Each pole of a switch has a contact carrier that one cam moves both ways. The cam sits on a 6 mm square steel shaft, turns 55° from OFF to ON, and runs in the pole's housing walls, 11.6 mm bores from 12 to 16 mm either side of the pole's middle. The next pole's cam is 32 mm along; no bare shaft may face a live part.

The carrier's steel dowel, 3 mm in diameter, moves straight towards the shaft, from 15.25 mm off its axis to 8.7. The slot in the carrier is 6.6 mm wide. In the first 10° the dowel may move 1 mm at most, because the drive springs have not yet been released. After 4.6 mm the contacts touch, and from there two springs push the carrier back with 44 N, rising to 86. ON must hold if the shaft stops 5° short. A welded contact can load the dowel with 1.6 kN. Greased; V-0; 40,000 a year.

The cam has to insulate as well as drive, so it is an injection moulding in PA6-GF30 V0. Its hub is 31.5 mm long and tapers from 11.6 mm across in the middle to 11.3 at the ends, which run in the bores. Neighbouring hubs leave only 0.5 mm between them, inside the housing walls.

A closed track, 3.12 mm wide, drives the dowel both ways. It dwells for the first 2.5° and then bends gradually into the slope, so at 10° the dowel has moved 0.7 mm. It closes the gap steeply by 26.5°, then climbs gently while the contact springs load up. The bend into the second dwell is level only from about 50.5°. If the shaft stops 5° short, at 50°, the track still slopes by 2.5°, but greased friction of about 0.1 holds up to 5.7°, so the 86 N cannot turn the shaft.

The track is 6 mm thick. In the middle a 4.4 mm web backs the outer wall, on which the contact springs press. The gate sits at the track's inner end, so that the flows meet away from that wall. A welded contact gives 1600 / (3 × 6) = 89 MPa under the dowel, which is to be tested.

The model, in CadQuery:

```python
"""Cam. Its track dwells at OFF, closes the gap steeply, loads the contact springs gently and dwells at ON."""

import cadquery as cq
from math import atan2, cos, degrees, dist, radians, sin, tan

DRAFT = 0.6
PITCH = 32
HALF = PITCH / 2
GAP = 4.6
SQUARE = 6
CAM_D = 11.6
CAM_T = 6
DOWEL_D = 3
DOWEL_Y = 15.25
STROKE = 6.55
TRACK = [(DOWEL_Y, -1), (DOWEL_Y, 7.5), (13.5, 14), (11.9, 20.5), (DOWEL_Y - GAP, 26.5), (9.55, 37), *[(DOWEL_Y - STROKE, a) for a in (48, 52, 58)]]  # radius, angle


def polar(r, angle):
    return r * cos(radians(angle)), r * sin(radians(angle))


def strip(points, t, r):
    """The section of a bent strip with round ends, from its centre line and inside radius."""
    points = [cq.Vector(*p) for p in points]
    ways = [(b - a).normalized() for a, b in zip(points, points[1:])]

    def edge(offset):
        shifts = [cq.Vector(-way.y, way.x) * offset for way in ways]
        line = [points[0] + shifts[0]]
        for i, corner in enumerate(points[1:-1]):
            setback = (r + t / 2) * tan(ways[i].getAngle(ways[i + 1]) / 2)
            line.append(corner - ways[i] * setback + shifts[i])
            line.append(corner + ways[i + 1] * setback + shifts[i + 1])
        return line + [points[-1] + shifts[-1]]

    start, *rest = edge(t / 2) + edge(-t / 2)[::-1]
    rest.append(start)
    section = cq.Workplane("YZ").moveTo(start.x, start.y)
    for end, bend in zip(rest[::2], rest[1::2]):  # straights and arcs alternate
        section = section.lineTo(end.x, end.y).tangentArcPoint((bend.x, bend.y), relative=False)
    return section.close()


track = [polar(*point) for point in TRACK]

# the web backs the wall that the contacts load
cam = (
    cq.Workplane("YZ")
    .polyline([polar(5, 150), polar(10.5, 62), polar(14.2, 42), polar(16.2, 24), polar(17, 5), polar(15, -6), polar(10.5, -6), polar(5, -60)])
    .close()
    .extrude(2.2)
)

for a, b in zip(track, track[1:]):
    wall = (
        cq.Workplane("YZ")
        .center((a[0] + b[0]) / 2, (a[1] + b[1]) / 2)
        .slot2D(dist(a, b) + DOWEL_D + 3.1, DOWEL_D + 3.1, degrees(atan2(b[1] - a[1], b[0] - a[0])))
        .extrude(CAM_T / 2)
    )
    cam = cam.union(wall)

cam = cam.cut(strip(track, DOWEL_D + 0.12, 1).extrude(CAM_T / 2))

# the hub sleeves the shaft from pole to pole
cam = cam.union(cq.Workplane("YZ").circle(CAM_D / 2).extrude(HALF - 0.25, taper=DRAFT))

bore = SQUARE + 0.06
mouth = bore + 2 * HALF * tan(radians(DRAFT))
cam = cam.cut(
    cq.Workplane("YZ")
    .rect(bore, bore)
    .workplane(offset=HALF)
    .rect(mouth, mouth)
    .loft(ruled=True)
)

result = cam.mirror("YZ", union=True)
```
